- Fixed core of a small brushless motor whose rotor turns round the outside.
- 8,000 a year.
- Datum: mounting face, on the axis; Z up.
- Below: a 2.5 mm thick arm with four M2 clearance holes on a 9 mm circle. M2x5 screws come up through it.
- Bearings: two, 1.5 × 4 × 2 mm, one flush with the mounting face, one with its top at z = 8.6. They must share one axis.
- Stator core: 5.0 mm bore, from z = 4.5 to 8.5. Its metal is solid out to 6.5 mm diameter; the windings hang down to z = 3.4.
- The rotor's rim, 14.2 mm across, starts at z = 4.1. Three 1 mm leads leave beneath it.
- Loads: 1.4 N of lift, 10 mN m of torque, and 100 N at the mount in a crash.
- Outdoors, with dust.

The two bearings decide how true the rotor runs, so the body is turned and both seats are held to the tube's axis within 0.01 mm. The seats are 3.99 mm for a light press on the 4 mm rings, either side of a 3.3 mm shoulder that sets their places. The bearing centres end up 6.6 mm apart.

Outside, the tube is 4.98 mm and slips into the stator's bore. A 6 mm step at z = 4.5 carries the core and stays inside its solid ring. The wall over a bearing is only 0.5 mm, which is one reason for 7075-T6.

The flange is 2 mm thick: five turns of M2 thread, and 2.1 mm left under the rotor's rim for the leads. The screws stand 0.5 mm out of it, still 0.9 mm below the windings. The flange is milled to four lobes of 1.9 mm radius round the screws, with coves between, since metal there would carry nothing.

The model, in CadQuery:

```python
"""Motor base."""

import math
import cadquery as cq

M2 = 2.0
MOTOR_PCD = 9.0
BASE_T, BASE_LOBE_R, BASE_COVE_R = 2.0, 1.9, 1.6
TUBE_D, TUBE_TOP, SEAT_D, STATOR_Z = 4.98, 8.6, 6.0, 4.5
BEARING_W = 2.0
BEARING_SEAT_D = 3.99
SHOULDER_D = 3.3
LEAD_IN = 0.15


def polar(radius, degrees):
    return radius * math.cos(math.radians(degrees)), radius * math.sin(math.radians(degrees))


MOTOR_HOLES = [polar(MOTOR_PCD / 2, 45 + 90 * k) for k in range(4)]


def base_outline():
    """Four lobes with a cove between each two."""
    lobe, reach = MOTOR_PCD / 2, BASE_LOBE_R + BASE_COVE_R
    cove = lobe * math.sqrt(0.5) + math.sqrt(reach ** 2 - lobe ** 2 / 2)

    def joint(lobe_angle, cove_angle):
        (lx, ly), (cx, cy) = polar(lobe, lobe_angle), polar(cove, cove_angle)
        t = BASE_LOBE_R / reach
        return lx + (cx - lx) * t, ly + (cy - ly) * t

    outline = cq.Workplane("XY").moveTo(*joint(45, 0))
    for k in range(4):
        a = 90 * k
        outline = (
            outline
            .threePointArc(polar(lobe + BASE_LOBE_R, a + 45), joint(a + 45, a + 90))
            .threePointArc(polar(cove - BASE_COVE_R, a + 90), joint(a + 135, a + 90))
        )
    return outline.close()


base = (
    base_outline().extrude(BASE_T)
    .union(cq.Workplane("XY").circle(SEAT_D / 2).extrude(STATOR_Z))
    .union(cq.Workplane("XY").circle(TUBE_D / 2).extrude(TUBE_TOP))
    .faces(">Z").edges().chamfer(LEAD_IN)
)

# bearing seats at both ends, with a shoulder between them
base = (
    base
    .faces(">Z").workplane(origin=(0, 0, 0))
    .cboreHole(SHOULDER_D, BEARING_SEAT_D, BEARING_W)
    .faces("<Z").workplane(origin=(0, 0, 0))
    .hole(BEARING_SEAT_D, BEARING_W)
)
base = (
    base
    .faces("<Z or >Z").edges("%CIRCLE")
    .filter(lambda e: abs(2 * e.radius() - BEARING_SEAT_D) < 0.001)
    .chamfer(LEAD_IN)
)

base = (
    base
    .faces("<Z").workplane(origin=(0, 0, 0))
    .pushPoints(MOTOR_HOLES)
    .hole(M2, BASE_T)
)

result = base
```
